- Closes the space under the power electronics in a drone's tail, and holds the height radar.
- Datum: middle of a crossbeam's underside. The frame stands 10.5° nose down, so forward is downhill.
- Crossbeam: M4 threads 100 mm to each side, 6 mm deep, reached only from below.
- Radar: 60 × 44 mm, up to 24 mm high, taped in place 15 mm forward of the datum. It looks down through this part.
- Leads hang up to 18 mm below the datum, and leave over the rim.
- A bracket passes rearward, flat under the crossbeam, and must stay free.
- Room: 65 mm forward, 60 mm rearward, 130 mm to each side.
- Rain and wash water get in and must run out.
- 400 a year.

Water is the main question, since leads enter over an open rim. The tray is a plain tub, and the 10.5° slope does the draining: five slots of 14 × 6 mm lie at the foot of the front wall, the lowest line of the floor. The radar sits uphill of them.

ASA suits sun and washing, and lets the radar look through an unbroken 2.5 mm floor. The floor lies 62 mm below the crossbeam, so the radar stays clear of the leads above it. The walls lean out 3° for the mould.

The rim is cut level with the ground, so it drops toward the rear. There it leaves some 20 mm for the bracket and its lead.

Two hollow columns rise from the floor to the crossbeam. Each is a well for the driver and ends in 3 mm of plastic under the screw's head, so an M4 × 8 screw reaches 5 mm into the thread.

The part in build123d (millimetres):

```python
"""Rear tray, in the frame's own coordinates: y points rearward and z up, square to the floor. The brief's datum lies at (0, 299, -30)."""

import math
from functools import cache
from build123d import *

CUT = Mode.SUBTRACT
SIDES = (1, -1)


def sin(a):
    return math.sin(math.radians(a))


def tan(a):
    return math.tan(math.radians(a))


def mirrored(half):
    """A whole outline from its half at x > 0."""
    return [*half, *((-p[0], *p[1:]) for p in reversed(half) if p[0])]


def outline(points):
    """A flat face through (x, y) or (x, y, corner radius)."""
    corners = []
    for a, p, b in zip(points[-1:] + points[:-1], points, points[1:] + points[:1]):
        here = Vector(*p[:2])
        back, on = (Vector(*a[:2]) - here).normalized(), (Vector(*b[:2]) - here).normalized()
        if len(p) < 3 or not p[2]:
            corners.append((here, None, here))
            continue
        half = back.get_angle(on) / 2
        run = p[2] / tan(half)
        corners.append((here + back * run, here + (back + on).normalized() * (p[2] / sin(half) - p[2]), here + on * run))
    edges = []
    for (start, middle, end), after in zip(corners, corners[1:] + corners[:1]):
        if middle is not None:
            edges.append(Edge.make_three_point_arc(start, middle, end))
        if (after[0] - end).length > 1e-6:
            edges.append(Edge.make_line(end, after[0]))
    return Face(Wire(edges))


def inset(points, t):
    """The same outline, t further in."""
    turn = math.copysign(1, sum(a[0] * b[1] - a[1] * b[0] for a, b in zip(points, points[1:] + points[:1])))
    out = []
    for a, p, b in zip(points[-1:] + points[:-1], points, points[1:] + points[:1]):
        u, v = Vector(p[0] - a[0], p[1] - a[1]).normalized(), Vector(b[0] - p[0], b[1] - p[1]).normalized()
        move = Vector(-u.Y - v.Y, u.X + v.X) * (turn * t / (1 + u.dot(v)))
        radius = [max(p[2] - t * math.copysign(1, u.cross(v).Z * turn), 0.5)] if len(p) > 2 and p[2] else []
        out.append((p[0] + move.X, p[1] + move.Y, *radius))
    return out


def box(x0, x1, y0, y1, r=0):
    return [(x0, y0, r), (x1, y0, r), (x1, y1, r), (x0, y1, r)]


SKETCH_PLANES = {"X": (Plane.YZ, 1), "Y": (Plane.XZ, -1), "Z": (Plane.XY, 1)}


def sketch(axis, points, level):
    """An outline square to an axis: (y, z) across X, (x, z) across Y, (x, y) across Z."""
    plane, way = SKETCH_PLANES[axis]
    return plane.offset(level * way) * outline(points)


def pad(axis, points, start, end, mode=Mode.ADD, draft=0):
    """Extrudes an outline along an axis; with draft it narrows toward the end."""
    if draft:
        wires = [sketch(axis, p, level).outer_wire() for p, level in ((points, start), (inset(points, abs(end - start) * tan(draft)), end))]
        return add(Solid.make_loft(wires, ruled=True), mode=mode)
    way = Vector(*(math.copysign(1, end - start) * (k == axis) for k in "XYZ"))
    return extrude(sketch(axis, points, start), abs(end - start), dir=way, mode=mode)


def turned(profile, mode=Mode.ADD, place=Location()):
    """Revolves (r, z) or (r, z, corner radius) about z."""
    return add(place * Solid.revolve(sketch("Y", profile, 0), 360, Axis.Z), mode=mode)


FRAME_PITCH = 10.5  # the truss stands nose down
FRAME = Location((0, -4.5, 527), (FRAME_PITCH, 0, 0))
HINGE_Y = 259
BEAM_H = 60
BEAM_TOP = BEAM_H / 2
CROSS_FROM = 20
CROSS_TO = 60
CROSS_MID = HINGE_Y + (CROSS_FROM + CROSS_TO) / 2
TRAY_SCREW_X = 100
TRAY_WALL = 2.5
REAR_RIM = 538
REAR_FLOOR = -92
REAR_TRAY_PLAN = mirrored([(100, 358, 10), (124, 345, 10), (124, 243, 10)])
REAR_TRAY_SCREWS = [(sx * TRAY_SCREW_X, CROSS_MID) for sx in SIDES]
DRAIN_FROM = REAR_TRAY_PLAN[2][1] + 4 + TRAY_WALL + 0.2
DRAINS = [box(x - 7, x + 7, DRAIN_FROM, DRAIN_FROM + 6, 2.9) for x in (-108, -54, 0, 54, 108)]  # at the foot of the front wall, where the floor is lowest


def rear_tray_rim():
    """The plane that cuts the rim: level with the ground, so it slopes in the frame's coordinates."""
    return Plane(FRAME.inverse() * Pos(0, 0, REAR_RIM + 2))


def rear_tray_body(wall):
    with BuildPart() as body:
        pad("Z", inset(REAR_TRAY_PLAN, 4 + wall), REAR_FLOOR + wall, wall - 25, draft=-3)
    return body.part


def rear_tray_well(x, y):
    """The way of a screw and its driver."""
    with BuildPart() as well:
        turned([(0, REAR_FLOOR), (8, REAR_FLOOR), (5.1, -BEAM_TOP - 3), (2.25, -BEAM_TOP - 3), (2.25, -BEAM_TOP), (0, -BEAM_TOP)], place=Pos(x, y))
    return well.part


@cache
def make_rear_tray():
    with BuildPart() as tray:
        add(rear_tray_body(0))
        add(rear_tray_body(TRAY_WALL), mode=CUT)
        split(bisect_by=rear_tray_rim(), keep=Keep.BOTTOM)
        for x, y in REAR_TRAY_SCREWS:
            turned([(0, REAR_FLOOR + 1), (10.5, REAR_FLOOR + 1), (7.5, -BEAM_TOP), (0, -BEAM_TOP)], place=Pos(x, y))
            add(rear_tray_well(x, y), mode=CUT)
        for drain in DRAINS:
            pad("Z", drain, REAR_FLOOR, REAR_FLOOR + TRAY_WALL, CUT)
    return tray.part


result = make_rear_tray()
```
